On top of a vibrating powder sieve stands a neck tube, 104 mm outside with a 2 mm wall. A pipe elbow, 50.8 mm outside with a 1.5 mm wall, brings the powder in on the same axis. This part closes the neck's end and carries the elbow, whose end is cut square. It bears the elbow, the end of a flexible hose and an occasional pull by hand, while the sieve shakes at 3,000 rpm. Powder must meet no ledge on its way from the elbow into the neck, and the outside has to wipe clean. 200 pieces a year.

The joint is a step from a 104 mm tube to a 50.8 mm one, and a flat ring is the simplest piece that makes it. It is laser cut from 2 mm stainless 304, as thick as the neck's wall, so both sides of that weld heat alike.

The outside diameter is 104 mm, flush with the neck, so no rim collects powder. The hole is 47.8 mm, which is the elbow's bore: 50.8 − 2 × 1.5. The elbow therefore stands on the ring instead of passing through it, and powder falls past a continuous edge into the wider neck.

Between the elbow's outside and the neck's bore the ring spans only (100 − 50.8) / 2 = 24.6 mm, so it needs no ribs. After welding it is polished together with the neck.

The part in OpenSCAD (millimetres):

```openscad
// Neck lid.

$fn = 180;

UNIT_T = 2;
SIEVE_T = 1.5;
NECK_D = 104;
ELBOW_D = 50.8;

eps = 0.01;

// a flat ring that lies on z = 0; length is its thickness
module ring(bore, d, length) {
    difference() {
        cylinder(d = d, h = length);
        translate([0, 0, -eps])
            cylinder(d = bore, h = length + 2 * eps);
    }
}

ring(ELBOW_D - 2 * SIEVE_T, NECK_D, UNIT_T);
```
